Top frame of a lift-out filter basket in a pool robot. Origin: the basket's centre, z from its top face; mm.
- The basket is 194 × 104, with 2.9 screws at x ±89.8, y ±44.8.
- Each of its walls has a window that is open at the top, 142 wide there in the long walls and 52 in the short.
- Four filter panels, 4.5 thick, stand inside its walls, 2 in from the outer faces, their heads at z -0.4. The water presses them outward, and inward when the pump runs backward. The owner must be able to take them out without tools.
- A foam seal comes down on the frame at z 12.5.
- The basket passes an opening of 196 × 106 in the deck.
- A carrying handle, 84 wide, 84 long and 4.4 thick, swings through 180° on 3 mm pins at x 0, z 7.5, and must lie level either way.
- It lifts 10 N of wet dirt, in chlorinated water.
- 20,000 a year.

The frame needs a rim to seal on and a way to hold the panels, so I mould both in PP, as one piece that bends a little without cracking.

A 2.5 mm plate covers the basket's top and takes the four screws. From it a collar about 2 mm thick rises to z 12.5, where the foam bears on its edge. It leaves an opening of about 175 × 85 mm to empty through.

Below the plate, a lip 9 mm deep stands outside each panel's head and takes the water's push. Inside each head a small catch, 10 mm long, overlaps it by 0.4 mm. That keeps the panel in place when the flow reverses, yet a push inward carries it past the catch, and it tilts out.

Cross holes of 3.2 mm in the collar let the handle's pins turn, and four short posts carry the folded handle at z 5.3.

CAD program (FreeCAD, mm):

```python
"""Basket rim; the basket's top face is at z = 195 here. A lip outside each panel's head takes the flow; pushed in past the catch, a panel tilts and lifts out."""

import math
import FreeCAD as App
import Part
from FreeCAD import Vector

SIDES = (1, -1)  # left, right
WALL = 2.5
DRAFT = 1.0
SMALL_CLEAR = 3.3
SEAT_Z = 207.5
HINGE_PIN = 3
BASKET_X = 97
BASKET_L = 104
BASKET_TOP = 195
BASKET_WALL = 2
BASKET_CORNER = 17
POST_WING = 9
PANEL_T = 4.5
PANEL_PLAY = 0.4
PANEL_CATCH = 0.4
RIM_LIP, COLLAR_INSET = 9, 7.5
HANDLE_Z = 202.5
HANDLE_T = 4.4
RIM_CORNER = 12

Z_AXIS = Vector(0, 0, 1)


def tan(degrees):
    return math.tan(math.radians(degrees))


def both_sides(half):
    """An outline that is symmetric about x = 0, from its left half."""
    return half + [(-x, y) for x, y in reversed(half) if x]


def oblong(width, length, at=(0, 0)):
    return [(at[0] + i * width / 2, at[1] + j * length / 2) for i, j in ((1, -1), (1, 1), (-1, 1), (-1, -1))]


def loft(first, start, last, end):
    """A solid from the outline first at z = start to the outline last at z = end."""
    wires = [Part.makePolygon([Vector(x, y, z) for x, y in points + points[:1]]) for points, z in ((first, start), (last, end))]
    return Part.makeLoft(wires, True, True)


def block(width, length, start, end, at=(0, 0), draft=DRAFT):
    """An oblong at z = start, drawn to z = end, and narrowing that way by the draft."""
    narrowing = 2 * abs(end - start) * tan(draft)
    return loft(oblong(width, length, at), start, oblong(width - narrowing, length - narrowing, at), end)


def side_view(corners, start, end):
    """An outline (y, z), drawn along x."""
    wire = Part.makePolygon([Vector(start, y, z) for y, z in corners + corners[:1]])
    return Part.Face(wire).extrude(Vector(end - start, 0, 0))


def basket_plan(inset=0):
    x, y, corner = BASKET_X - inset, BASKET_L / 2 - inset, BASKET_CORNER - inset * (1 - tan(22.5))
    return both_sides([(x - corner, -y), (x, corner - y), (x, y - corner), (x - corner, y)])


def basket_prism(inset, start, end, draft):
    """The basket's plan, moved in by inset at z = start, and narrowing toward z = end."""
    return loft(basket_plan(inset), start, basket_plan(inset + (end - start) * tan(draft)), end)


def basket_screws():
    out = 1.8 / math.sqrt(2) - BASKET_CORNER / 2
    return [(i * (BASKET_X + out), j * (BASKET_L / 2 + out)) for i in SIDES for j in SIDES]


def basket_sides():
    """Heading, distance and half width at the top, of each of the four sides."""
    return [(90 * k, *((BASKET_L / 2, BASKET_X - BASKET_CORNER), (BASKET_X, BASKET_L / 2 - BASKET_CORNER))[k % 2]) for k in range(4)]


def rim_plate(start, end):
    """The flat rim with its round corners, narrowing upward by the draft."""
    narrowing = (end - start) * tan(DRAFT)
    x, y = BASKET_X - RIM_CORNER, BASKET_L / 2 - RIM_CORNER

    def bar(reach, half):
        return side_view([(-reach, start), (reach, start), (reach - narrowing, end), (narrowing - reach, end)], -half, half)

    parts = [bar(BASKET_X, y).rotated(Vector(0, 0, 0), Z_AXIS, 90)]
    for k, (i, j) in enumerate(((1, 1), (-1, 1), (-1, -1), (1, -1))):
        centre = Vector(i * x, j * y, start)
        corner = Part.makeCone(RIM_CORNER, RIM_CORNER - narrowing, end - start, centre, Z_AXIS, 90)
        parts.append(corner.rotated(centre, Z_AXIS, 90 * k))
    return bar(BASKET_L / 2, x).multiFuse(parts).removeSplitter()


top, opening, w = BASKET_TOP + WALL, COLLAR_INSET + BASKET_WALL, BASKET_WALL
drop, back = BASKET_TOP - PANEL_PLAY - PANEL_CATCH, w + PANEL_T

rim = rim_plate(BASKET_TOP, top).fuse(basket_prism(COLLAR_INSET, top, SEAT_Z, 0.6)).removeSplitter()
rim = rim.cut(basket_prism(opening + 0.2, BASKET_TOP - 1, SEAT_Z + 1, -0.6))

additions = []
for heading, reach, half in basket_sides():
    lip = block(2 * (half - POST_WING) - 0.6, w - 0.1, BASKET_TOP, BASKET_TOP - RIM_LIP, (0, (w - 0.1) / 2 - reach), 1.5)
    catch = side_view([(back - reach - 0.3, BASKET_TOP), (back - reach + 1.1, drop), (back - reach + 1.5, drop), (back - reach + 2.9, BASKET_TOP)], -5, 5)
    additions += [s.rotated(Vector(0, 0, 0), Z_AXIS, heading) for s in (lip, catch)]
additions += [block(2.2, 7, BASKET_TOP, HANDLE_Z - HANDLE_T / 2, (i * 56, j * (BASKET_L / 2 - opening - 3))) for i in SIDES for j in SIDES]  # the handle lies on these
rim = rim.multiFuse(additions).removeSplitter()

holes = [Part.makeCylinder((HINGE_PIN + 0.2) / 2, BASKET_L, Vector(0, -BASKET_L / 2, HANDLE_Z), Vector(0, 1, 0))]
holes += [Part.makeCylinder(SMALL_CLEAR / 2, WALL + 2, Vector(x, y, BASKET_TOP - 1)) for x, y in basket_screws()]
rim = rim.cut(holes).removeSplitter()

result = rim
Part.show(result)
```
